This part closes the rear of a small servo motor's stator and carries the rear bearing and the drive's boards; z runs rearward from the stack's face, and x, y from the shaft. It centres on the stack's 25 mm bore, takes a 2.5 mm dowel at (18.6, 12.4) and M3 tie screws on a 31 mm square, and holds a 19 x 6 mm bearing at z 0.1 to 6.1 both ways against 80 N across and 116 N rearward, while end turns reach z 4.7 within radius 19.3, three 1 mm phase pins pass at radius 19 (60, 240, 300°) in bushes pressed into 3 mm holes, with 3.8 mm heads, and a fourth ends at z 6 (120°). All four pins stand in 2.8 mm posts, 3.4 high. Behind the bearing the shaft carries an encoder's 13 mm hub and 18 mm disc, from z 8.35 to 13.05, which a reader on the control board scans. The control board lies at z 14.4 on M2.5 screws at (±15.9, 0) and (±5, 18.2) and dowels at (±11.8, -10.5), its three 6.9 mm headers reach forward at x 0 and ±12, y 26.3, and an earthed cover is screwed on at (±17.8, ±6.7), z 14.4, with its rim at z 12.4 on a gasket that also fills the gaps round the headers; 12,000 a year.

One piece has to tie bearing, stator and board together, so it is die-cast in A380 and milled from both sides after painting. A 24.97 mm spigot enters the stack's bore by 2.2 mm. Inside it the bearing lies between a shoulder and a retaining ring's groove, 20 mm across.

The winding pocket ends at 5.2 mm and the chamber ahead of the board begins at 7.7, which leaves a wall of 2.5 mm between them. A blind pocket 6.7 deep clears the short pin by 0.7.

Two side tabs, 18.8 mm wide, and two posts rise to 14.4 and are milled in one plane, so the board lies flat. Bare metal there also carries the earth from the cover to this housing. The posts stand just under the headers and, through their screws, take the push of the plugs. A tower to 37 mm over the axis frames the headers with a wall 2.5 mm thick. Outer sides have 1° of draft and cores mostly 3°.

CAD program (CadQuery, mm):

```python
"""Rear housing."""

from math import atan2, cos, degrees, radians, sin, tan
import cadquery as cq

HALF = 21.2  # half the width of the castings at their parting lines
FLAT = 17.1  # where their sides turn into the cut corners
TOP = 37  # top of the electronics housing over the axis
DRAFT, CORE_DRAFT = 1, 3
STOCK = 0.4  # on cast faces that are machined
LEAD_IN = 0.3
HOLE_PITCH = 31  # NEMA 17: four M3 on a square
TIE_HOLES = [(i * HOLE_PITCH / 2, j * HOLE_PITCH / 2) for i, j in ((1, 1), (-1, 1), (-1, -1), (1, -1))]
HOUSING_L = 10.7
TAB_TOP = 14.4  # from the housing's front face
BORE_D = 25
TIE_HOLE_D = 3.4
DOWEL_D = 2.5
DOWEL_DEPTH = 4.5
DOWEL_GRIP = 0.02
DOWEL_DRILL = 2.3
STATOR_DOWEL = (18.6, 12.4)
PIN_R = 19
PHASE_ANGLES, STAR_ANGLE = (60, 300, 240), 120  # phases U, V, W
GUIDE_HOLE_D = 3
GUIDE_SEAT = 7.5
GUIDE_SEAT_D = 4
WINDING_R, WINDING_DEPTH, LOBE_R = 19.6, 5.2, 2  # room for the end turns
STAR_POCKET_D, STAR_POCKET_DEPTH = GUIDE_SEAT_D, 6.7  # room in the rear housing for the star pin with its three wraps
REAR_BEARING = (19, 11.5, 6)  # 698
SPIGOT_D = BORE_D - 0.03
SPIGOT_FOOT = 4.2  # how far the spigot is machined behind the stack's face
REAR_SPIGOT_L, REAR_SEAT, REAR_HOLE_D = 2.2, 6.1, 15.5
GROOVE_D = 20
GROOVE_W = 1.1
WALL_AT, WALL_EDGE = 8.2, 0.6  # the wall round the headers, and the chamfer that runs round it and down the cheeks
CHEEK_W, CHEEK_FOOT, CHEEK_TOP = 2.5, 5.3, 31.9
WINDOW_HALF, WINDOW_LOW, WINDOW_HIGH, LATCH_HIGH = 18.3, 21.8, 31.3, 34.4
LATCH_NOTCHES = ((8.7, 14.9), (-15.2, 3.1))
TAB_HALF = 9.4
RIM, CHAMBER_FLOOR, TAB_IN = 2, 7.7, 15.2
TIE_SEAT, TIE_SEAT_D = 6.2, 6
POST_R = 2.6
TOP_POSTS = [(5, 18.2), (-5, 18.2)]  # they take the push of the three plugs
BOARD_SCREWS = [(15.9, 0), (-15.9, 0), *TOP_POSTS]
BOARD_DOWELS, DOWEL_POST_R, DOWEL_POST_TOP = [(11.8, -10.5), (-11.8, -10.5)], 2.4, 13.4  # they set the encoder's reader on its track
COVER_SCREWS = [(i * 17.8, j * 6.7) for i, j in ((1, 1), (-1, 1), (-1, -1), (1, -1))]
THREAD_DEPTH, DRILL_DEPTH = 5.2, 6.2  # M2.5

AXIS = ((0, 0, 0), (0, 0, 1))


def polar(r, angle):
    return r * cos(radians(angle)), r * sin(radians(angle))


PHASE_PINS = [polar(PIN_R, a) for a in PHASE_ANGLES]
STAR_PIN = polar(PIN_R, STAR_ANGLE)


def rounded(corners):
    """An outline through corners (x, y, radius)."""
    outline = cq.Wire.makePolygon([cq.Vector(x, y, 0) for x, y, _ in corners], close=True)
    for x, y, radius in corners:
        corner = min(outline.Vertices(), key=lambda v: (v.Center() - cq.Vector(x, y, 0)).Length)
        outline = outline.fillet2D(radius, [corner])
    return outline


def mirrored(corners):
    """The corners at +x, from the bottom up, and those at -x after them."""
    return corners + [(-x, y, r) for x, y, r in reversed(corners)]


def mirror_y(corners):
    return corners + [(x, -y, r) for x, y, r in reversed(corners)]


def motor_corners(half, r):
    flat = FLAT - (HALF - half) * tan(radians(22.5))
    return mirrored([(flat, -half, r), (half, -flat, r), (half, flat, r), (flat, half, r)])


def tall_corners():
    return mirrored(motor_corners(HALF, 2)[:2] + [(HALF, TOP, 2)])


def slab(x0, x1, y0, y1, r):
    return rounded([(x0, y0, r), (x1, y0, r), (x1, y1, r), (x0, y1, r)])


def plate(outline):
    """A plate of unit thickness under the outline."""
    return cq.Workplane("XY").add(outline).toPending().extrude(-1)


def drafted(outline, z0, z1, angle):
    """The outline, of lines and arcs that meet smoothly, at z0, drawn to z1 and narrowing by the angle."""
    height = abs(z1 - z0)
    inset = height * tan(radians(angle))
    walls = []
    for side in plate(outline).faces("not |Z").vals():
        edge = max(side.Edges(), key=lambda e: e.Center().z)
        outward = side.normalAt()
        if edge.geomType() == "LINE":
            a, b = edge.startPoint(), edge.endPoint()
            start, end = cq.Vector(0, 0, z0), cq.Vector(0, 0, z1) - outward * inset
            walls.append(cq.Face.makeFromWires(cq.Wire.makePolygon([a + start, b + start, b + end, a + end], close=True)))
        else:
            centre, r = edge.arcCenter(), edge.radius()
            middle = edge.positionAt(0.5) - centre
            r_end = r - inset if middle.dot(outward) > 0 else r + inset
            low, high = (r, r_end) if z1 > z0 else (r_end, r)
            sweep = degrees(edge.Length() / r)
            cone = cq.Solid.makeCone(low, high, height, angleDegrees=sweep)
            cone = cone.rotate(cq.Vector(0, 0, 0), cq.Vector(0, 0, 1), degrees(atan2(middle.y, middle.x)) - sweep / 2)
            cone = cone.translate(cq.Vector(centre.x, centre.y, min(z0, z1)))
            walls += [f for f in cone.Faces() if f.geomType() == "CONE"]
    ends = []
    for z in (z0, z1):
        edges = [e for wall in walls for e in wall.Edges() if abs(e.Center().z - z) < 1e-6]
        ends.append(cq.Face.makeFromWires(cq.Wire.assembleEdges(edges)))
    return cq.Workplane(obj=cq.Solid.makeSolid(cq.Shell.makeShell(walls + ends)))


def revolved(profile):
    """A ring through points (radius, z), or (radius, z, rounding)."""
    ring = cq.Workplane("XZ").polyline([corner[:2] for corner in profile]).close().revolve(360, (0, 0, 0), (0, 1, 0))
    for r, z, *rounding in profile:
        if rounding:
            ring = (
                ring.edges("%CIRCLE")
                .filter(lambda e: abs(e.radius() - r) < 1e-4 and abs(e.Center().z - z) < 1e-4)
                .fillet(rounding[0])
            )
    return ring


def placed(tool, points):
    """The tool at each of the points."""
    return cq.Workplane("XY").pushPoints(points).eachpoint(lambda loc: tool.val().moved(loc), True)


def cylinders(points, d, z0, z1):
    return cq.Workplane("XY", origin=(0, 0, z0)).pushPoints(points).circle(d / 2).extrude(z1 - z0)


def drilled(d, top, depth):
    """A blind hole from top downward, with the point of a 140 degree drill."""
    return revolved([(0, top), (d / 2, top), (d / 2, top - depth), (0, top - depth - d / 2 * tan(radians(20)))])


def dowel_hole():
    """Reamed from z = 0 downward; the dowel stops on the step to the drilled end."""
    r, pilot, end = (DOWEL_D - DOWEL_GRIP) / 2, DOWEL_DRILL / 2, -DOWEL_DEPTH - 0.6
    return revolved([(0, 0), (r + LEAD_IN, 0), (r, -LEAD_IN), (r, -DOWEL_DEPTH), (pilot, -DOWEL_DEPTH), (pilot, end), (0, end - pilot * tan(radians(20)))])


def winding_room(mouth, floor):
    """The ring-shaped pocket for the end turns, with a lobe at each pin socket."""
    # the seams of the circles are turned to where the circles overlap
    room = cq.Workplane("XY").circle(WINDING_R).extrude(-1).rotate(*AXIS, STAR_ANGLE)
    lobe = cq.Workplane("XY").moveTo(-PIN_R, 0).circle(LOBE_R).extrude(-1)
    for angle in (*PHASE_ANGLES, STAR_ANGLE):
        room = room.union(lobe.rotate(*AXIS, angle + 180))
    outline = room.faces(">Z").wires().val()
    sharp = [v for v in outline.Vertices() if abs(v.Center().Length - WINDING_R) < 1e-3]
    return drafted(outline.fillet2D(1, sharp), mouth, floor, CORE_DRAFT).faces(">Z").edges().fillet(0.8)


def bearing_boss(tip, foot, seat_d, seat_floor, hole_d, hole_end):
    """The boss as cast, and the core inside it."""
    way, lean = (1 if tip > foot else -1), tan(radians(CORE_DRAFT))
    r, bore = SPIGOT_D / 2 + STOCK - 0.1, seat_d / 2 - STOCK + 0.1
    root = r + abs(tip - foot) * lean
    floor = seat_floor + way * STOCK
    boss = [(0, tip), (r, tip), (root, foot + way * 0.6), (root + 0.6, foot), (0, foot)]
    core = [(0, tip), (bore, tip), (bore - abs(tip - floor) * lean, floor, 0.8), (hole_d / 2 + abs(floor - hole_end) * lean, floor), (hole_d / 2, hole_end), (0, hole_end)]
    return revolved(boss), revolved(core)


def spigot_cut(face, tip, seat_d, seat_floor):
    """What is machined off the stack's side of a casting: the face, the spigot, and the bearing seat with their lead-ins."""
    way = 1 if tip > face else -1
    r, seat, foot, c = SPIGOT_D / 2, seat_d / 2, face - way * SPIGOT_FOOT, way * LEAD_IN
    return revolved([(0, seat_floor), (seat, seat_floor), (seat, tip - c), (seat + LEAD_IN, tip), (r - LEAD_IN, tip), (r, tip - c), (r, foot),
                     (r + 1.5, foot), (r + 1.5, face), (30, face), (30, tip + way), (0, tip + way)])


def tab_outline():
    """The side tab at +x with its board post."""
    tab = plate(rounded(mirror_y([(HALF, TAB_HALF, 0.5), (TAB_IN, TAB_HALF, 2)])))
    tab = tab.union(cylinders(BOARD_SCREWS[:1], 2 * POST_R, 0, -1))
    outline = tab.faces(">Z").wires().val()
    sharp = [v for v in outline.Vertices() if abs(v.Center().x - TAB_IN) < 1e-3 and abs(v.Center().y) < POST_R]
    return outline.fillet2D(1, sharp)


def chamber_outline():
    """The encoder's chamber, between the tabs and under the top posts."""
    tab = plate(tab_outline())
    post = cq.Workplane("XY").circle(POST_R).extrude(-1).rotate(*AXIS, 90)
    chamber = (
        plate(rounded(motor_corners(HALF - RIM, 1.5)))
        .cut(tab)
        .cut(tab.rotate(*AXIS, 180))
        .cut(placed(post, TOP_POSTS))
    )
    outline = chamber.faces(">Z").wires().val()

    def sharp(v):
        x, y = abs(v.Center().x), v.Center().y
        at_tab = abs(abs(y) - TAB_HALF) < 1e-3 and abs(x - HALF + RIM) < 1e-3
        at_post = abs(y - HALF + RIM) < 1e-3 and x < 12
        return at_tab or at_post

    return outline.fillet2D(0.8, [v for v in outline.Vertices() if sharp(v)])


def window_outline(inset=0.0):
    """The header window with the notches for the plugs' latches."""
    half, high, r = WINDOW_HALF - inset, WINDOW_HIGH - inset, 1.2 - inset
    corners = [(-half, WINDOW_LOW + inset, r), (half, WINDOW_LOW + inset, r), (half, high, r)]
    for x0, x1 in LATCH_NOTCHES:
        corners += [(x1 - inset, high, 0.6), (x1 - inset, LATCH_HIGH - inset, r), (x0 + inset, LATCH_HIGH - inset, r), (x0 + inset, high, 0.6)]
    return rounded(corners + [(-half, high, r)])


def header_tower():
    """The wall round the headers with its cheeks."""
    slope = (WALL_AT - CHEEK_FOOT) / (CHEEK_TOP - FLAT)
    profile = (
        cq.Workplane("YZ")
        .polyline([(FLAT - 2, CHEEK_FOOT - 2 * slope), (CHEEK_TOP, WALL_AT), (TOP + 1, WALL_AT), (TOP + 1, HOUSING_L), (FLAT - 2, HOUSING_L)])
        .close()
        .extrude(HALF + 1, both=True)
    )
    return (
        drafted(rounded(tall_corners()), HOUSING_L, 0, DRAFT)
        .intersect(profile)
        .edges()
        .filter(lambda e: e.BoundingBox().zmax < WALL_AT + 0.01 and (abs(e.Center().x) > HALF - 2 or e.Center().y > TOP - 2))
        .chamfer(WALL_EDGE)
        .cut(drafted(slab(CHEEK_W - HALF - 0.1, HALF - CHEEK_W + 0.1, HALF - 0.3, TOP + 3, 0.8), CHEEK_FOOT, WALL_AT, CORE_DRAFT))
    )


def rear_housing_casting():
    boss, core = bearing_boss(-REAR_SPIGOT_L - STOCK, WINDING_DEPTH, REAR_BEARING[0], REAR_SEAT, REAR_HOLE_D, CHAMBER_FLOOR)
    chamber = drafted(chamber_outline(), HOUSING_L, CHAMBER_FLOOR, CORE_DRAFT).faces("<Z").edges().fillet(0.5)
    tab = drafted(tab_outline(), HOUSING_L, TAB_TOP + STOCK, 2 * DRAFT)
    top_post = revolved([(0, HOUSING_L), (POST_R, HOUSING_L), (POST_R - 0.15, TAB_TOP + STOCK), (0, TAB_TOP + STOCK)])
    root, top = DOWEL_POST_R + 0.2, DOWEL_POST_TOP + STOCK
    dowel_post = revolved([(0, CHAMBER_FLOOR - 1), (root + 0.55, CHAMBER_FLOOR - 1), (root + 0.55, CHAMBER_FLOOR), (root, CHAMBER_FLOOR, 0.5), (DOWEL_POST_R - 0.1, top), (0, top)])
    return (
        drafted(rounded(mirrored(motor_corners(HALF, 2)[:2] + motor_corners(HALF, 1)[2:4])), HOUSING_L, -STOCK, DRAFT)
        .union(header_tower())
        .cut(drafted(window_outline(-0.1), WALL_AT, HOUSING_L, CORE_DRAFT))
        .cut(chamber)
        .union(tab)
        .union(tab.rotate(*AXIS, 180))
        .union(placed(top_post, TOP_POSTS))
        .union(placed(dowel_post, BOARD_DOWELS))
        .cut(winding_room(-STOCK, WINDING_DEPTH))
        .union(boss)
        .cut(core)
    )


groove_to = REAR_SEAT - REAR_BEARING[2]
r, seat = GUIDE_HOLE_D / 2, GUIDE_SEAT_D / 2
guide_hole = revolved([(0, 0), (r, 0), (r, GUIDE_SEAT), (seat, GUIDE_SEAT), (seat, HOUSING_L), (0, HOUSING_L)])

housing = (
    rear_housing_casting()
    .cut(spigot_cut(0, -REAR_SPIGOT_L, REAR_BEARING[0], REAR_SEAT))
    .cut(cylinders([(0, 0)], GROOVE_D, groove_to, groove_to - GROOVE_W))
    .cut(cq.Workplane("XY", origin=(0, 0, TAB_TOP)).rect(50, 50).extrude(1))
    .cut(cylinders(TIE_HOLES, TIE_HOLE_D, 0, TIE_SEAT))
    .cut(cylinders(TIE_HOLES, TIE_SEAT_D, TIE_SEAT, TIE_SEAT + HOUSING_L))
    .cut(placed(guide_hole, PHASE_PINS))
    .cut(cylinders([STAR_PIN], STAR_POCKET_D, 0, STAR_POCKET_DEPTH))
    .cut(cylinders(BOARD_DOWELS, 2 * (DOWEL_POST_R + 0.1), DOWEL_POST_TOP, DOWEL_POST_TOP + 1))
    .cut(placed(dowel_hole().translate((0, 0, DOWEL_POST_TOP)), BOARD_DOWELS))
    .cut(dowel_hole().rotate((0, 0, 0), (1, 0, 0), 180).translate((*STATOR_DOWEL, 0)))
    .cut(placed(drilled(2.05, TAB_TOP, DRILL_DEPTH), BOARD_SCREWS + COVER_SCREWS))
    .cut(cylinders(BOARD_SCREWS + COVER_SCREWS, 2.5, TAB_TOP, TAB_TOP - THREAD_DEPTH))
)

result = housing
```
